A gearmotor steers a robot's wheel through one pair of spur gears. The large gear exists; design the small one. 240 a year.

Datum: the upper face of the ball bearing under the pinion, z up along the motor's shaft.

- Large gear: 52 teeth, module 1.25, 20°, teeth thinned by 0.08 mm, from z = 3 to 15, axis 45 mm away.
- Shaft: 10.01 mm, with a 3 mm key from z = 3 to 13 that stands up to 6.2 mm from the axis; a collar of 14 mm begins at z = 16.
- Bearing: the inner ring reaches 12.9 mm diameter; the outer ring must not be touched.
- The gear room is 31 mm in diameter.
- Torque on the pinion: 3.9 N m rated, 7.7 N m peak, both ways, at up to 78 rpm.
- Greased and closed. Play in the steering should stay small.

A centre distance of 45 mm at module 1.25 leaves 72 teeth for the pair, so the pinion has 20. Its tip diameter of 27.5 mm fits the 31 mm room.

At the peak the teeth carry 7.7 / 0.0125 = 616 N. Over the 12 mm of shared width that bends them with 616 / (12 × 1.25 × 0.32) = 128 MPa. Pre-hardened 42CrMo4 takes this with a wide margin. The flanks have less to spare: the peak presses them with 190 × 2.5 × √(616 / (12 × 25) × 72 / 52) = 801 MPa and the rated torque with 570 MPa, where this steel at 300 HB lastingly bears about 750 MPa. The rated torque stays below that, and short peaks may pass it by this little. So the pinion needs no heat treatment after hobbing, and the teeth keep their accuracy. They run from z = 2 to 16 and overlap the gear by 1 mm at each end. Each tooth is thinned by 0.08 mm for backlash.

Below the teeth a 12.5 mm hub stands on the bearing's inner ring only. The keyway is broached right through to 6.4 mm from the axis, so it runs out of the hub instead of leaving a thin skin. The bore is 10.03 mm, with 0.02 mm for retaining compound, which takes up the key's play.

The model, in build123d:

```python
"""Pinion."""

import math
from build123d import *

SLIP = 0.03  # added to the 10 mm bore, so that the pinion slides onto its shaft by hand
PILOT_BEARING = (10, 19, 5)
MODULE = 1.25
PINION_TEETH = 20
BACKLASH = 0.08
GEAR_HUB = 2
PINION_H = 16
PINION_KEY = 3
CUT = Mode.SUBTRACT
CENTRE = [(0, 0)]


def polar(radius, angles):
    return [(radius * math.cos(math.radians(a)), radius * math.sin(math.radians(a))) for a in angles]


def slab(w, l, z0, z1, at=CENTRE, r=0, mode=Mode.ADD):
    with BuildSketch(Plane.XY.offset(z0)) as outline:
        with Locations(*at):
            SlotOverall(max(w, l), min(w, l), rotation=90 * (l > w)) if 2 * r == min(w, l) else RectangleRounded(w, l, r) if r else Rectangle(w, l)
    extrude(outline.sketch, z1 - z0, dir=(0, 0, 1), mode=mode)


def broken(outline):
    """An outline of (radius, z) corners; a third number chamfers that corner."""
    points = []
    for before, (r, z, *chamfered), after in zip(outline[-1:] + outline[:-1], outline, outline[1:] + outline[:1]):
        for other in (before, after) if chamfered else ():
            share = chamfered[0] / math.dist(other[:2], (r, z))
            points.append((r + (other[0] - r) * share, z + (other[1] - z) * share))
        points += [] if chamfered else [(r, z)]
    return points


def turned(outline, mode=Mode.ADD):
    with BuildSketch(Plane.XZ) as section:
        Polygon(*broken(outline), align=None)
    revolve(section.sketch, Axis.Z, mode=mode)


def involute(count, z):
    """Spur teeth at 20 degrees, with a tooth on +x."""
    pitch = MODULE * count / 2
    base, tip, root = pitch * math.cos(math.radians(20)), pitch + MODULE, pitch - 1.25 * MODULE
    inv = lambda r: math.tan(a := math.acos(min(base / r, 1))) - a
    half = lambda r: math.degrees((math.pi * MODULE / 2 - BACKLASH) / (2 * pitch) + inv(pitch) - inv(r))
    foot = max(base, root)
    with BuildSketch(Plane.XY.offset(z)) as teeth:
        with BuildLine():
            for k in range(count):
                at = lambda r, side, tooth=k: polar(r, [360 * tooth / count + side * half(r)])[0]
                for side in (-1, 1):
                    ThreePointArc(at(foot, side), at((foot + tip) / 2, side), at(tip, side))
                    if root < base:
                        Line(at(root, side), at(foot, side))
                Line(at(tip, -1), at(tip, 1))
                Line(at(root, 1), at(root, -1, k + 1))
        make_face()
    return teeth.sketch


def keyway(d, width, z0, z1):
    """A hub's keyway on +x, as deep as DIN 6885 has it for this key."""
    slab(keyway_top(d, width), width, z0, z1, [(keyway_top(d, width) / 2, 0)], mode=CUT)


def keyway_top(d, width):
    return d / 2 + {3: 1.4, 5: 2.3, 6: 2.8}[width]


def gear_blank(teeth, inside, hub, height):
    tip = MODULE * (teeth + 2) / 2
    return [(inside / 2, 0, 0.3), (hub / 2, 0), (hub / 2, GEAR_HUB), (tip, GEAR_HUB), (tip, height), (inside / 2, height, 0.3)]


PINION_BORE = PILOT_BEARING[0] + SLIP  # keyed, and set with retaining compound
PINION_HUB_D = 12.5  # abuts the 6800's inner ring only, and the keyway runs out through it
PINION_BLANK = gear_blank(PINION_TEETH, PINION_BORE, PINION_HUB_D, PINION_H)

with BuildPart() as pinion:
    turned(PINION_BLANK)
    extrude(involute(PINION_TEETH, 0), PINION_H, mode=Mode.INTERSECT)
    keyway(PILOT_BEARING[0], PINION_KEY, 0, PINION_H)

result = pinion.part
```
